An antenna positioner's head swings in elevation between two of these parts, which stand on the ends of a yoke base and must be interchangeable, 40 a year. Measured from the elevation axis, the base's end face is 140 wide and 20 high with its top 325 mm below, and has M8 threads at 335 mm below, at −52, 0 and 52 mm across, with 6 mm dowels at ±26 whose spacing may scatter. Each holds a 25 × 47 × 12 bearing, fitted from outside with a 0.5 mm shim and a 1.5 mm spigot behind it, while a 31 mm shaft collar turns inside; outside, a gear drive or a 98 mm cover is held by four M5 on an 84 mm circle, at 45 deg to the vertical, and cable clips need M4 at (4, −265) and (55, −278). Expect 50 N sideways at the axis and 45 N m of drive torque in the part's own plane.

Bearing, shim and spigot add up to 14 mm. With a 2 mm lip to stop the ring, the plate becomes 16 mm thick. The lip is open to 41 mm and clears the shaft's collar.

It is milled from 6061-T6 plate, 140 × 395 mm. The top ends 50 mm above the axis, just covering the 98 mm cap. Sideways, 50 N × 325 mm = 16 N m gives 2.7 MPa.

Two dowels in two round holes would jam if their spacing varied. One hole is round and places the part. The other is a slot, 8 × 6.02 mm, that points at the first and only squares it. Together they can take the 45 N m as 45 / 0.052 = 865 N each.

The M8 screws are sunk 9 mm, so their heads end 1 mm below the outside face. Both uprights get the M4 clip threads, used or not, so one part serves either side.

The part in CadQuery (millimetres):

```python
"""Upright."""

import math
import cadquery as cq

CLEARANCE = {2: 2.4, 3: 3.4, 4: 4.5, 5: 5.5, 6: 6.6, 8: 9, 10: 11}
COUNTERBORE = {4: 8, 5: 10, 6: 11, 8: 14}
LEAD_IN = 0.5
SLIP = 0.02  # the squaring slot is so much wider than its dowel
DOWEL = 6
CORNER_R = 1  # on the corners of plates that a hand meets


def polar(radius, angle):
    return radius * math.cos(math.radians(angle)), radius * math.sin(math.radians(angle))


def bolt_circle(diameter, count, start=45):
    return [polar(diameter / 2, start + k * 360 / count) for k in range(count)]


HEAD_BEARING = (25, 47, 12)  # 6005: bore, outside, width
YOKE_Z = 660
YOKE_D = 140
YOKE_TOP = 1055
BASE_T = 20
UPRIGHT_T = 16
AXIS_Z = 1005
UPRIGHT_SINK = 9
BASE_SCREWS, BASE_DOWELS = (-52, 0, 52), (-26, 26)
DOWEL_SLOT_L = 8
UPRIGHT_CLIPS = [(4, -265), (55, -278)]  # across, and from the axis
HEAD_SEAT, HEAD_BORE = 14, 41
CASE_HOLES = bolt_circle(84, 4)

UPRIGHT_FOOT, UPRIGHT_H = YOKE_Z - AXIS_Z, YOKE_TOP - YOKE_Z
UPRIGHT_SCREWS = [(x, UPRIGHT_FOOT + BASE_T / 2) for x in BASE_SCREWS]
UPRIGHT_DOWELS = [(x, UPRIGHT_FOOT + BASE_T / 2) for x in BASE_DOWELS]

upright = (
    cq.Workplane("XY")
    .center(0, UPRIGHT_FOOT + UPRIGHT_H / 2)
    .rect(YOKE_D, UPRIGHT_H)
    .extrude(UPRIGHT_T)
    .edges("|Z")
    .fillet(CORNER_R)
)

# A bore that takes the bearing, with its lead-in.
upright = (
    upright.faces(">Z")
    .workplane(origin=(0, 0, 0))
    .cboreHole(HEAD_BORE, HEAD_BEARING[1], HEAD_SEAT)
    .faces(">Z")
    .edges(cq.selectors.RadiusNthSelector(-1))
    .chamfer(LEAD_IN)
)

# The first dowel places the upright; the second only squares it, in a slot that points at the first.
upright = (
    upright.faces(">Z")
    .workplane(origin=(0, 0, 0))
    .pushPoints(UPRIGHT_SCREWS)
    .cboreHole(CLEARANCE[8], COUNTERBORE[8], UPRIGHT_SINK)
    .pushPoints(UPRIGHT_DOWELS[1:])
    .slot2D(DOWEL_SLOT_L, DOWEL + SLIP)
    .cutThruAll()
    .pushPoints(UPRIGHT_DOWELS[:1])
    .hole(DOWEL)
    .pushPoints(CASE_HOLES)
    .hole(5)
    .pushPoints(UPRIGHT_CLIPS)
    .hole(4)
)

result = upright
```
